We need a bracket that holds a stepper upright above a steel deck in a tabletop robot. Positions are from the motor's axis, heights from the deck's top.

The motor is a NEMA 17: 42.3 mm square, four M3 holes on a 31 mm square, 22 mm pilot. Its face looks up at height 43, and everything behind the face is 36 mm deep. A 13 mm pulley is already on the shaft when the motor goes in. The belt runs at height 55 to 62, nearly along -x, and pulls with 26 N plus pretension. Its centre distance must adjust by 1 mm either way.

The deck has 3.4 mm holes at x -6 and 15, y ±14.5, with screws from below. A nut with a 10 mm washer stands at x -20, y 6 and rises 7 mm. Neighbours leave 25.9 mm toward -y and 26.3 mm toward +y. Quantity: 10,000 a year.

The tight direction is y, with 52 mm in all for a 42.3 mm motor. I bend 2 mm galvanised sheet into a C, 50 mm wide outside and 46 mm inside, with its feet turned in under the motor. At 10,000 a year a stamping die pays.

The inturned feet leave no way in from below. The top plate therefore has a fork, 22.4 mm wide and open toward -x, and the motor slides in sideways on its pilot with the pulley fitted. The four screw slots have 2.4 mm of travel along x, which sets the belt.

The legs run along x as well, so the belt's 26 N x 58 mm = 1.5 N m loads them in their stiff direction.

At the -x end the feet and the lowest 6.6 mm of the legs are cut back by 11 mm, which clears the washer and nut. M3 collars drawn from the feet give 3.3 mm of thread, so no loose nuts are needed under the motor.

The model, in build123d:

```python
"""Motor bracket. The motor's axis stands at x 48, y -14, and the deck's top lies at z 82."""

import math
from build123d import *

STEEL_T, BEND_R, TAP_COLLAR_H = 2, 1.6, 1.3
DECK_Z = 80
DECK_TOP = DECK_Z + STEEL_T
BRACKET_X, BRACKET_FOOT_X, BRACKET_W, BRACKET_Z, BRACKET_FOOT = (25, 71), 36, 50, 125, 15
BRACKET_SCREWS_X, BRACKET_SCREWS_Y, TENSION_SLOT = (42, 63), 14.5, 2.4
NEMA_W = 42.3
NEMA_HOLES = 31
NEMA_PILOT = 22
ELBOW_MOTOR = (48, -14)
CUT = Mode.SUBTRACT


def polar(r, angle, about=(0, 0)):
    return (about[0] + r * math.cos(math.radians(angle)), about[1] + r * math.sin(math.radians(angle)))


def heading(a, b):
    return math.degrees(math.atan2(b[1] - a[1], b[0] - a[0]))


def shifted(points, by):
    return [(x + by[0], y + by[1]) for x, y in points]


def circles(points, d):
    with BuildSketch(mode=Mode.PRIVATE) as s:
        with Locations(*points):
            Circle(d / 2)
    return s.sketch


def panel(x0, x1, y0, y1, r=0):
    with BuildSketch(mode=Mode.PRIVATE) as s:
        with Locations(((x0 + x1) / 2, (y0 + y1) / 2)):
            RectangleRounded(abs(x1 - x0), abs(y1 - y0), r) if r else Rectangle(abs(x1 - x0), abs(y1 - y0))
    return s.sketch


def slots(points, d, travel, angle=0):
    with BuildSketch(mode=Mode.PRIVATE) as s:
        with Locations(*points):
            SlotCenterToCenter(travel, d, rotation=angle)
    return s.sketch


def strip(a, b, w):
    with BuildSketch(mode=Mode.PRIVATE) as s:
        with Locations(((a[0] + b[0]) / 2, (a[1] + b[1]) / 2)):
            Rectangle(math.dist(a, b), w, rotation=heading(a, b))
    return s.sketch


def drafted(sketch, a, b, draft, on):
    solids = []
    for face in sketch.faces():
        face = face if face.normal_at().Z > 0 else -face
        solid = Solid.extrude_taper(face, (0, 0, abs(b - a)), draft) if draft else Solid.extrude(face, (0, 0, abs(b - a)))
        solids.append(on.offset(a).location * (solid if b > a else solid.mirror(Plane.XY)))
    return solids


def along_z(sketch, z0, z1, draft=0, mode=Mode.ADD):
    """Extrudes a sketch in x and y from z0 to z1; its sides lean in by the draft on the way."""
    add(drafted(sketch, z0, z1, draft, Plane.XY), mode=mode)


def along_x(sketch, x0, x1, draft=0, mode=Mode.ADD):
    """The same for a sketch in y and z."""
    add(drafted(sketch, x0, x1, draft, Plane.YZ), mode=mode)


def nema_holes(at):
    return shifted([(x * NEMA_HOLES / 2, y * NEMA_HOLES / 2) for x, y in ((1, 1), (-1, -1), (1, -1), (-1, 1))], at)


BRACKET_SCREWS = [(x, ELBOW_MOTOR[1] + s * BRACKET_SCREWS_Y) for x in BRACKET_SCREWS_X for s in (-1, 1)]


def folded(corners, r=BEND_R):
    """The section of bent sheet, from the corners of its middle line."""
    with BuildSketch(mode=Mode.PRIVATE) as s:
        with BuildLine():
            FilletPolyline(*corners, radius=r + STEEL_T / 2)
            offset(amount=STEEL_T / 2, kind=Kind.INTERSECTION)
        make_face()
        for end, before in ((corners[0], corners[1]), (corners[-1], corners[-2])):
            add(strip(end, polar(STEEL_T, heading(before, end), end), STEEL_T + 0.2), mode=CUT)
    return s.sketch


BRACKET_HOLES = [(nema_holes(ELBOW_MOTOR), 3.4, TENSION_SLOT, 0)]
FORK_W, FORK_END_X = NEMA_PILOT + 0.4, ELBOW_MOTOR[0] + TENSION_SLOT / 2
PUNCH_R = 1
RELIEF = 3
FOOT_GAP_H = STEEL_T + BEND_R + RELIEF


def pierce(holes, z0, z1):
    for points, d, *slot in holes:
        along_z(slots(points, d, *slot) if slot else circles(points, d), z0, z1, mode=CUT)


def tapped_collars(along, points, face, side):
    """M3 holes with a collar drawn out of the sheet, on the side away from its outer face."""
    end = face + side * (STEEL_T + TAP_COLLAR_H)
    along(circles(points, 3 + STEEL_T), face, end)
    along(circles(points, 3), face, end, mode=CUT)


def round_corners(part):
    """The corners of a blank: its straight edges that run through the sheet."""
    fillet([e for e in part.edges().filter_by(GeomType.LINE) if abs(e.length - STEEL_T) < 0.01], PUNCH_R)


y, half, toe = ELBOW_MOTOR[1], (BRACKET_W - STEEL_T) / 2, BRACKET_W / 2 - BRACKET_FOOT
low, high = DECK_TOP + STEEL_T / 2, BRACKET_Z + STEEL_T / 2
with BuildPart() as p:
    along_x(folded([(y - toe, low), (y - half, low), (y - half, high), (y + half, high), (y + half, low), (y + toe, low)]), *BRACKET_X)
    along_x(panel(y - BRACKET_W, y + BRACKET_W, DECK_TOP, DECK_TOP + FOOT_GAP_H), BRACKET_X[0], BRACKET_FOOT_X, mode=CUT)
    round_corners(p)
    # the motor slides in along the fork, which also sets the belt's tension
    pierce(BRACKET_HOLES + [([(FORK_END_X - NEMA_W / 2, y)], FORK_W, NEMA_W, 0)], BRACKET_Z, BRACKET_Z + STEEL_T)
    tapped_collars(along_z, BRACKET_SCREWS, DECK_TOP, 1)

result = p.part
```
